- Carries the 12 kg door of a laboratory cabinet at its lower corner and ends its swing.
- Datum: the pin's axis, at a level 1 mm below the door's underside. The door's bush rests here on an 18 mm flange.
- The pin has an 8 mm spigot to be riveted in from above.
- The cabinet's front face is 30 mm behind the axis. Its three M5 threads lie 16 mm below the datum, at 1, 19 and 37 mm toward the door's middle.
- Under the door projects a stop: a screw head 8.5 mm in diameter and 5 mm high. With the door shut it is 22 mm toward the door's middle and 5 mm behind the axis.
- The door must swing freely to 125 degrees and stop there. The stop then presses with 1,450 N.
- The door must be adjustable to hang square.
- Damp rooms, ethanol; 1,000 a year.

The end stop, not the door's weight, sizes this part. I cut it from 3.42 mm S235 by laser, bend it once into an angle, and zinc plate it against damp.

The upright leg is 58 mm wide and 24 mm high. Its three 6 mm holes give the M5 screws 0.5 mm of play each way, enough to set the door square.

The leaf narrows toward the pin and ends in a 10 mm radius round it. This leaves almost 5 mm for the stop's head when the door is shut, and about 8 mm as it swings past.

A horn points forward and outward, its edge placed to meet the head at 125 degrees. Contact is 22 mm from the axis, and the horn's root is 12.1 mm wide. Bending there is 1,450 x 12 / 83.5 = 208 MPa, below the 235 MPa yield but with little in hand. The door's 120 N stresses the leaf to only about 33 MPa.

The part in FreeCAD (millimetres):

```python
"""Lower hinge. The pin's hole is the origin, on the leaf's upper face."""

import FreeCAD as App
import Part
from FreeCAD import Vector

T_HINGE = 3.42
SWING = 125
PIVOT = (313, -30)
SPIGOT_D = 8
STOP_AT, STOP_HEAD, HORN_L, HORN_TIP, HORN_HEEL = (-22, 5), (8.5, 5), 26, 8, (-5, 16)  # the screw head under the door meets the hinge's horn
HINGE_W, HINGE_MID, HINGE_LEG, HINGE_DROP, HINGE_PITCH = 58, -19, 24, 16, 18


def prism(points, along):
    """Closed polygon through the points, extruded."""
    return Part.Face(Part.makePolygon(points + points[:1])).extrude(along)


wall, left, right = -PIVOT[1], HINGE_MID - HINGE_W / 2, HINGE_MID + HINGE_W / 2
down = Vector(0, 0, -T_HINGE)

# sheet folded round its outside corner
inside = wall - T_HINGE
section = [(wall, -HINGE_LEG), (wall, 0), (14, 0), (14, -T_HINGE), (inside, -T_HINGE), (inside, -HINGE_LEG)]
sheet = prism([Vector(left, y, z) for y, z in section], Vector(HINGE_W, 0, 0))
for y, z, radius in ((inside, -T_HINGE, T_HINGE), (wall, 0, 2 * T_HINGE)):
    corner = Vector(HINGE_MID, y, z)
    sheet = sheet.makeFillet(radius, [e for e in sheet.Edges if e.CenterOfMass.distanceToPoint(corner) < 0.001])

# horn
horn = prism([Vector(0, 0, 0), Vector(HORN_L, 0, 0), Vector(HORN_L, HORN_TIP, 0), Vector(*HORN_HEEL, 0)], down)
tip = [e for e in horn.Edges
       if abs(e.CenterOfMass.x - HORN_L) < 0.001 and abs(e.CenterOfMass.z + T_HINGE / 2) < 0.001]
horn = horn.makeFillet(2, tip)
horn.translate(Vector(0, STOP_HEAD[0] / 2 - STOP_AT[1], 0))
horn.rotate(Vector(0, 0, 0), Vector(0, 0, 1), SWING + 180)

leaf = prism([Vector(-16, 14, 0), Vector(-right, 0, 0), Vector(right, 0, 0), Vector(right, 14, 0)], down)
eye = Part.makeCylinder(right, T_HINGE, down)
hinge = sheet.multiFuse([leaf, eye, horn]).removeSplitter()

hinge = hinge.cut(Part.makeCylinder(SPIGOT_D / 2 + 0.1, T_HINGE, down))
for x in (-HINGE_PITCH, 0, HINGE_PITCH):  # wide holes, to set the door square
    hinge = hinge.cut(Part.makeCylinder(3, T_HINGE, Vector(HINGE_MID + x, wall, -HINGE_DROP), Vector(0, -1, 0)))

result = hinge.removeSplitter()
Part.show(result)
```
